- Decorative stud on the collar of a plush toy dog; three per toy, so 300,000 a year.
- Strap: 1.0 mm thick and 18 mm wide, with a 3.1 mm hole.
- Behind the strap lies a steel washer: 3.2 mm hole, 7 mm outside, 0.5 mm thick. The toy's plush neck is directly behind that.
- Datum: the strap's outer face. The washer's back is 1.5 mm behind it.
- A child will pick and chew at it. It must stand a 90 N pull and have no sharp edge to the touch.
- It should look like bright metal, and is fitted on a small hand press.

Small, round, metal and needed by the hundred thousand: that is a headed part. Brass C260 forms cold without cracking, both in heading and when the tail is riveted. Nickel plate would give the bright look, but a child will chew the stud, and nickel can bring on an allergy; European toy rules allow the metal only in stainless steel and in parts that carry current. So the plate is white bronze, a bright alloy of copper and tin without nickel. It goes on over copper, with no nickel beneath.

The head is a low dome, 7 mm across and 1.6 high, with a rim 0.4 mm thick that lies flat on the strap and gives a nail little to lift.

A 3.0 mm shank fits the strap's hole and fills the 1.5 mm grip. The tail is semi-tubular, with a 2 mm hole in its end that stops at the washer's back, and is rolled out behind the washer to 4.5 mm across and 0.6 thick. It overlaps the washer's hole by 0.65 mm all round. A solid tail would have to be pressed flat. Brass worked this hard flows at about 600 MPa, so that would take 15.9 mm² × 600 MPa × 1.2 for friction = 11 kN. That is beyond a small arbor press, and a bigger press wouldn't help: the strap is too soft to back the washer, so the shank would have to carry 11 kN/7.07 mm², about 1,600 MPa, and would swell inside the strap. The semi-tubular tail's wall has 7.07 − 3.14 = 3.93 mm² and would crush at 3.93 × 600 = 2.4 kN, so rolling it out over the washer takes less than that, which a small arbor press gives. Rolling widens the hole's mouth to about 3 mm, so the set tail holds 6.6 mm³, or 1.7 mm of wall. Start from there and find the length to roll by trial. The model below shows the tail as set.

At 90 N the shank carries 90/7.07 = 13 MPa, and the rolled tail shears at 90/(π × 3 × 0.6) = 16 MPa; its wall carries 90/3.93 = 23 MPa. The strap is more likely to tear first, so test the set joint.

CAD program (OpenSCAD, mm):

```openscad
// Stud, with its tail as set. Brass, plated with white bronze over copper: no nickel.

$fn = 96;

COLLAR_THICK = 1.0;
STUD_D = 7;
STUD_HIGH = 1.6;
STUD_SHANK = 3;
STUD_TAIL = [4.5, 0.6];
// The tail's hole, across its floor at the washer's back and across its mouth, which rolling widens
STUD_HOLE = [2, 3];
STUD_WASHER = [3.2, 7, 0.5];
STUD_GRIP = COLLAR_THICK + STUD_WASHER[2];

// A round piece from its half section, as [radius, Z] corners.
module turned(profile) {
    rotate_extrude()
        polygon(profile);
}

STUD_HEAD = [
    [0, STUD_HIGH],
    [0.2 * STUD_D, 0.92 * STUD_HIGH],
    [0.38 * STUD_D, 0.65 * STUD_HIGH],
    [STUD_D / 2, 0.25 * STUD_HIGH],
    [STUD_D / 2, 0],
    [STUD_SHANK / 2, 0]
];

tail_d = STUD_TAIL[0];
tail = STUD_TAIL[1];
floor_d = STUD_HOLE[0];
mouth_d = STUD_HOLE[1];

turned(concat(STUD_HEAD, [
    [STUD_SHANK / 2, -STUD_GRIP],
    [tail_d / 2, -STUD_GRIP],
    [tail_d / 2, -STUD_GRIP - tail],
    [mouth_d / 2, -STUD_GRIP - tail],
    [floor_d / 2, -STUD_GRIP],
    [0, -STUD_GRIP]
]));
```
